This is one face of an 11 mm foam-cored deck that carries a hovering vehicle's air cylinders and electronics and is lowered through an opening 1,090 mm wide. From the centre (u, v in mm), M5 screws pass at u ±226 with v ±69, ±130, ±260 and ±321; on both axes at radii 30, 65, 100, 190, 290 and 454; at radius 28 on the 45 degree lines; and at (330, 32), (418, 21), (418, 52), (87 and 193, 255 and 375), (-305, -213 and -67), (-320, 162 and 238), (43 and 167, 30), (-112 and -48, -32), (-103, 29) and (-29, 103). Two more at (-227, ±31) float 1.25 mm each way, and 30 mm grommets sit at (215, 30) and (-150, -32). The potted inserts at radius 454 are 30 mm across. A landing loads the deck with 5.6 kN, which a cross of four aluminium arms, 70 mm deep at the middle and screwed on above the deck along both axes, takes to the vehicle's shell; two faces are needed a year.

A deck face works in tension and compression, held apart by the core, so it can be very thin. I use 0.3 mm 7075 aluminium, laser-cut with all its holes in one pass. Two such faces 10.7 mm apart have 2 x 0.3 x 5.35² = 17 mm4 of second moment of area per mm of width; a solid sheet of the same metal, 0.6 mm thick, has 0.018.

The outline is an octagon, 883 mm across flats, with four of its corners on the two axes. The outermost inserts end at 469 mm, and the corners, rounded to 30 mm radius, reach 475 mm, so each insert keeps 6 mm of core outside it. It passes the opening easily.

Screw holes are 5.5 mm, smaller than the inserts, so the face laps over each insert's end. The two floating screws get 7.5 mm.

CAD program (OpenSCAD, mm):

```openscad
// Deck skin.

$fn = 96;

SKIN = 0.3;
DECK_R = 478;
DECK_CORNER = 30;
FLOAT_HOLE = 7.5;
LUG_R = 454;
ARM_SCREWS = [190, 290];
HUB_SCREWS = [30, 65, 100];
GROMMETS = [[215, 30], [-150, -32]];
GROMMET_HOLE = 30;
TANK_V = 195;
BAND_U = 226;
SADDLE_SCREWS = [65, 126];
UNION_L = 56;
REGULATOR_L = 70;
MANIFOLD_POST = [7, 31];
HOUSING_AF = 76;
BOLT_CIRCLE = 56;
BOX_U = 400;
BOX_V = 12;
BOX_FEET = [[-70, 20], [18, 9], [18, 40]];  // along the box, and behind its cover

// Units: at, length, width
BATTERY = [[140, 315], 130, 104];  // so placed that they balance the vehicle in mid-flight
COMPUTER = [[-305, -140], 120, 130];
IMU = [[-66, 66], 89, 89];
RADIO = [[-320, 200], 80, 60];
IMU_TURN = 135;
UNIT_FLANGE = 16;

// Splitters: at, length
VALVE_SPLITTER = [[105, 30], 140];  // under the deck
SENSOR_SPLITTER = [[-80, -32], 80];

REGULATOR_U = HOUSING_AF / 2 + UNION_L + REGULATOR_L / 2;
MANIFOLD_U = REGULATOR_U + REGULATOR_L / 2 + UNION_L;

thickness = SKIN;
small = 5.5;
large = 5.5;
floating = FLOAT_HOLE;

function ring_of(radius, count, turn = 0) =
    [for (k = [0 : count - 1]) radius * [cos(turn + 360 / count * k), sin(turn + 360 / count * k)]];

SIDES = [1, -1];
BOLTS = ring_of(BOLT_CIRCLE / 2, 4, 45);
MANIFOLD_POSTS = [for (s = SIDES) [-MANIFOLD_U - MANIFOLD_POST[0], s * MANIFOLD_POST[1]]];
SADDLE_POINTS = [for (v = SIDES, u = SIDES, s = SIDES, x = SADDLE_SCREWS) [u * BAND_U, v * TANK_V + s * x]];
HUB_POINTS = [for (r = HUB_SCREWS) each ring_of(r, 4)];
ARM_POINTS = [for (r = concat(ARM_SCREWS, [LUG_R])) each ring_of(r, 4)];
BOX_POINTS = [for (foot = BOX_FEET) [BOX_U, BOX_V] + foot];
THROUGH_POINTS = concat(SADDLE_POINTS, BOLTS, HUB_POINTS, BOX_POINTS);

// A bought unit has a flange at each end of its width: two screws in each for the battery, one for the others.
function unit_screws(unit) =
    let (along = unit == BATTERY ? [for (s = SIDES) s * (unit[1] / 2 - 12)] : [0])
    [for (s = SIDES, x = along) [x, s * (unit[2] + UNIT_FLANGE) / 2]];

function splitter_screws(splitter) = [for (s = SIDES) [s * (splitter[1] / 2 - 8), 0]];

UNIT_POINTS = [for (unit = [BATTERY, COMPUTER, RADIO], p = unit_screws(unit)) unit[0] + p];
SPLITTER_POINTS = [for (splitter = [VALVE_SPLITTER, SENSOR_SPLITTER], p = splitter_screws(splitter)) splitter[0] + p];

module holes(points, d) {
    for (p = points)
        translate(p) circle(d = d);
}

module deck_outline() {
    offset(r = DECK_CORNER) offset(delta = -DECK_CORNER)
        circle(r = DECK_R, $fn = 8);
}

linear_extrude(height = thickness)
    difference() {
        deck_outline();
        holes(concat(THROUGH_POINTS, UNIT_POINTS, SPLITTER_POINTS), small);
        translate(IMU[0]) rotate(IMU_TURN) holes(unit_screws(IMU), small);
        holes(ARM_POINTS, large);
        holes(MANIFOLD_POSTS, floating);
        holes(GROMMETS, GROMMET_HOLE);
    }
```
